Each voice companion has four identical push keys, so 120,000 are needed a year; a finger works them at 1.6 N and may press with 20 N. Take the tip of the switch's plunger as zero, outward positive, and the opening's axis as centre: the case wall runs from 2.4 to 4.4 mm, with a 6.3 x 5.1 mm opening of 1.25 mm corner radius, and the plunger, 2.6 x 0.9 mm with 0.15 mm chamfers, lies 2 mm to the rear of the axis and moves 0.4 mm. The circuit board, 1.2 mm thick, has its edge at -0.4 mm and its front face on the axis; in front of it two guides 2.2 mm apart begin at -1.4 mm. The key goes in from inside the case, must not fall out, and has to be found by touch.

The plunger sits off the opening's axis and the board's edge is close behind it, so the stem decides the shape. Its working flat is only 0.8 mm wide; beside it the stem is set back 0.4 mm. That leaves 0.8 mm to the board at rest and 0.4 mm when the switch bottoms, so the switch always closes first. Under 20 N the flat bears on 0.6 x 2 mm: 17 MPa, which ABS stands.

An off-centre push would roll the cap, so a leg 2 mm wide at its root reaches 3 mm past the tip and runs between the guides with 0.12 to 0.14 mm a side.

The cap is 6 x 4.8 mm, 0.15 mm clear all round, and stands 2 mm proud. A flange 0.5 mm wider on every side traps it. Two hollows beside the stem keep the cap's side walls near 1 mm, against sink marks. The web between them is still 2 mm thick behind a top of 1.2 mm, so a faint sink can show there; the top, still smooth in the model, needs a fine spark texture to hide it. At this number it is injection moulded, with cap and flange in one half and stem and hollows in the other. Without draft, stem and leg would drag in the mould over their 4.15 mm, so their sides have 0.5°, narrowing toward the leg's end, which takes 0.04 mm a side off that end.

The model, in CadQuery:

```python
"""Key."""

import cadquery as cq

FRONT = 21.5  # from the case's seam to its front face; the screen's layers, counted back from there, place the board
RECESS = 2.5
SEAT = FRONT - RECESS
KEY_W, KEY_D, KEY_R, KEY_ROUND = 6, 4.8, 1.1, 0.5
KEY_TOP = 29.7  # from the middle of the case, as are KEY_FLANGE, BOARD_EDGE and PLUNGER_TIP
KEY_Z = 13.5
KEY_WALL = 1
KEY_RIM = 0.5
KEY_DRAFT = 1
KEY_FLANGE = 25.35  # its upper face
STEM_T, STEM_LEAD_IN = 2, 0.4
STEM_PAD, STEM_RELIEF = 0.8, 0.4  # the flat that works the switch, and how far the stem is set back beside it, over the board's edge
STEM_LEG, STEM_LEG_T, STEM_GAP = 3, 1.8, 0.1  # the leg that slides on the main board's bare face, between two guides
STEM_DRAFT = 0.5  # of stem and leg, which narrow from the flange toward the leg's end
KEY_TRAVEL = 0.4  # the longest stroke at which a switch closes and bottoms
BEZEL_T = 0.2
LENS_T = 1.5
TAPE_T = 0.1
SHELF_T, SEAT_GAP = 1, 0.05  # the ledge between lens and display; from the bezel to the shell
LCD_GLASS_T = 0.9
LCD_LIGHT_T = 1.1
CUSHION_SET = 0.65
LENS_FACE = SEAT - SEAT_GAP - BEZEL_T
SHELF = LENS_FACE - LENS_T - TAPE_T
LCD_FACE = SHELF - SHELF_T
LCD_BACK = LCD_FACE - LCD_GLASS_T - LCD_LIGHT_T
BOARD_EDGE = 22.8
BOARD_FACE = LCD_BACK - CUSHION_SET
PLUNGER_TIP = BOARD_EDGE + KEY_TRAVEL
KEY_FLANGE_Z = KEY_FLANGE - PLUNGER_TIP  # above the stem's end


def rounded(width, depth, radius):
    return cq.Sketch().rect(width, depth).vertices().fillet(radius).reset()


def make_key():
    """The stem's end lies on z = 0: toward the rear, at +Y, it works the switch, and beside that it is relieved for the board's edge. All four keys are alike."""
    top, under = KEY_TOP - PLUNGER_TIP, KEY_FLANGE_Z - KEY_WALL
    hollow = (KEY_W - STEM_T) / 2 - KEY_WALL
    nose, leg = KEY_D / 2 + KEY_RIM, KEY_Z - BOARD_FACE - STEM_GAP
    heel = nose - STEM_LEAD_IN - STEM_PAD
    back = leg - STEM_LEG_T
    half = STEM_T / 2

    # stem and leg, with lead-ins for the switch and the guides
    profile = (
        cq.Workplane("YZ")
        .polyline([(-nose, STEM_RELIEF), (heel - STEM_RELIEF, STEM_RELIEF), (heel, 0), (nose - STEM_LEAD_IN, 0),
                   (nose - STEM_LEAD_IN + under, under), (-nose, under)])
        .close()
        .extrude(STEM_T, both=True)
    )
    stem = (
        cq.Workplane("XY", origin=(0, 0, under))
        .center(0, (nose + back) / 2)
        .rect(STEM_T, nose - back)
        .extrude(-under, taper=STEM_DRAFT)
        .intersect(profile)
    )
    slider = (
        cq.Workplane("XY", origin=(0, 0, under))
        .polyline([(-half, back), (half, back), (half, leg - STEM_LEAD_IN), (half - STEM_LEAD_IN, leg),
                   (STEM_LEAD_IN - half, leg), (-half, leg - STEM_LEAD_IN)])
        .close()
        .extrude(-(under + STEM_LEG), taper=STEM_DRAFT)
    )

    key = (
        cq.Workplane("XY", origin=(0, 0, KEY_FLANGE_Z))
        .placeSketch(rounded(KEY_W, KEY_D, KEY_R))
        .extrude(top - KEY_FLANGE_Z, taper=KEY_DRAFT)
        .faces(">Z")
        .edges()
        .fillet(KEY_ROUND)
    )
    flange = (
        cq.Workplane("XY", origin=(0, 0, under))
        .placeSketch(rounded(KEY_W + 2 * KEY_RIM, KEY_D + 2 * KEY_RIM, KEY_R))
        .extrude(KEY_WALL)
    )
    # cored either side of the stem
    pitch = hollow + STEM_T
    cores = (
        cq.Workplane("XY", origin=(0, 0, under))
        .pushPoints([(-pitch / 2, 0), (pitch / 2, 0)])
        .placeSketch(rounded(hollow, KEY_D - 2 * KEY_WALL, 0.3))
        .extrude(top - under - 1.2 * KEY_WALL, taper=KEY_DRAFT)
    )
    return key.union(flange).cut(cores).union(stem.union(slider))


result = make_key()
```
